- Turns the load tray of a warehouse robot and joins its column to the slewing bearing.
- Datum: top face of the bearing, on its axis.
- Bearing inner ring: 80 mm bore, ten M5 threads on a 97 circle. The fixed outer ring begins at 124.5 mm across, level with the inner one.
- Pinion: module 2, 20 teeth, 20 degrees, axis 120 mm away; teeth from 0 to 14 above the datum.
- Column above: 139 mm spigot, six M5 threads on a 128 circle, screwed on from below before the gear goes onto the bearing.
- Index sensor: 8 mm across, level with the datum at radius 91, looking up; it needs one mark per turn at 1 mm distance.
- Torque: 27 N m rated, 60 N m peak, both ways, in grease.
- 600 a year.

A centre distance of 120 mm with a 20-tooth pinion of module 2 calls for 100 teeth. At 60 N m the teeth carry 60/0.1 = 600 N. On a 12 mm face that is 600/(12 x 2 x 0.45) = 56 MPa at the root, easy for C45 without hardening.

The blank is a ring cut from plate, turned on both sides and then hobbed. Underneath, an 80 mm spigot centres it in the bearing. A boss 112 across stands 1 mm down and rests on the inner ring only, so the rest of the gear clears the fixed ring.

The column's screws sit above that fixed ring, with the same 1 mm to spare. Their heads are therefore countersunk flush.

On top, a recess 139 across and 2 deep centres the column. A 60 mm bore saves weight, and one 8 mm hole at radius 91 is the index mark.

The part in build123d (millimetres):

```python
"""Ring gear. z = 0 is the underside of the teeth, 1 mm above the bearing's top face."""

import math
from build123d import *

SIDES = (-1, 1)
CLEAR = {2.5: 2.9, 3: 3.4, 4: 4.5, 5: 5.5, 6: 6.6, 8: 9}  # clearance holes, ISO 273
LEAD_IN, SINK_D = 0.5, 11.2  # chamfers; the countersink of an M5 screw


def polar(radius, degrees):
    return radius * math.cos(math.radians(degrees)), radius * math.sin(math.radians(degrees))


def circle(diameter, count, first=0):
    return [polar(diameter / 2, first + k * 360 / count) for k in range(count)]


SLEW_BORE = 80
SLEW_INNER_SCREWS = circle(97, 10)
MODULE = 2
RING_TEETH = 100
BACKLASH = 0.1
GEAR_T = 12
GEAR_BORE = 60
GEAR_RECESS = 2
INDEX_R, INDEX_ANGLE = 91, -140
COLUMN_PILOT = 139
COLUMN_SCREWS = circle(128, 6, 30)


def section(points):
    """A turned piece's half section, as (radius, z)."""
    with BuildSketch(Plane.XZ) as half:
        Polygon(*points, align=None)
    return half.sketch


def rounds(points, diameter, plane=Plane.XY):
    with BuildSketch(plane) as holes:
        with Locations(*points):
            Circle(diameter / 2)
    return holes.sketch


def drill(points, diameter, plane=Plane.XY, depth=None):
    """Holes in the piece being built: through it, or depth deep behind plane."""
    extrude(rounds(points, diameter, plane), amount=-depth if depth else 700, both=not depth, mode=Mode.SUBTRACT)


def teeth(count, plane):
    """An involute spur gear of 20 degrees, with a tooth on +x."""
    pitch = MODULE * count / 2
    base, tip, root = pitch * polar(1, 20)[0], pitch + MODULE, pitch - 1.25 * MODULE
    involute = lambda r: math.tan(math.acos(base / r)) - math.acos(base / r)
    half = lambda r: math.degrees((math.pi * MODULE / 2 - BACKLASH) / (2 * pitch) + involute(pitch) - involute(max(r, base)))
    start, step = max(base, root), 360 / count
    flank = (start, (start + tip) / 2, tip)
    edges = []
    for k in range(count):
        for s in SIDES:
            edges.append(Edge.make_three_point_arc(*[polar(r, k * step + s * half(r)) for r in flank]))
            if start > root:
                edges.append(Edge.make_line(*[polar(r, k * step + s * half(start)) for r in (root, start)]))
        edges.append(Edge.make_line(*[polar(tip, k * step + s * half(tip)) for s in SIDES]))
        edges.append(Edge.make_line(polar(root, k * step + half(start)), polar(root, (k + 1) * step - half(start))))
    return plane * Face(Wire(edges))


def level(z):
    return Plane.XY.offset(z)


INDEX_AT = polar(INDEX_R, INDEX_ANGLE)
RING_TIP, RING_BOSS = MODULE * (RING_TEETH + 2) / 2, 56
RING_BLANK = [(GEAR_BORE / 2, -5), (SLEW_BORE / 2 - LEAD_IN, -5), (SLEW_BORE / 2 - 0.01, -5 + LEAD_IN), (SLEW_BORE / 2 - 0.01, -1), (RING_BOSS, -1), (RING_BOSS, 0), (RING_TIP, 0),
              (RING_TIP, GEAR_T), (COLUMN_PILOT / 2 + LEAD_IN, GEAR_T), (COLUMN_PILOT / 2, GEAR_T - LEAD_IN), (COLUMN_PILOT / 2, GEAR_T - GEAR_RECESS), (GEAR_BORE / 2, GEAR_T - GEAR_RECESS)]
INDEX_HOLE = 8  # as wide as the sensor

with BuildPart() as gear:
    revolve(section([(r + (r == RING_TIP), z) for r, z in RING_BLANK]), axis=Axis.Z)
    extrude(teeth(RING_TEETH, level(-6)), amount=GEAR_T + 7, dir=(0, 0, 1), mode=Mode.INTERSECT)
    drill(SLEW_INNER_SCREWS, CLEAR[5])
    drill([INDEX_AT], INDEX_HOLE)
    with Locations(*[Location((x, y, 0), (180, 0, 0)) for x, y in COLUMN_SCREWS]):
        CounterSinkHole(CLEAR[5] / 2, SINK_D / 2, counter_sink_angle=90)

result = gear.part
```
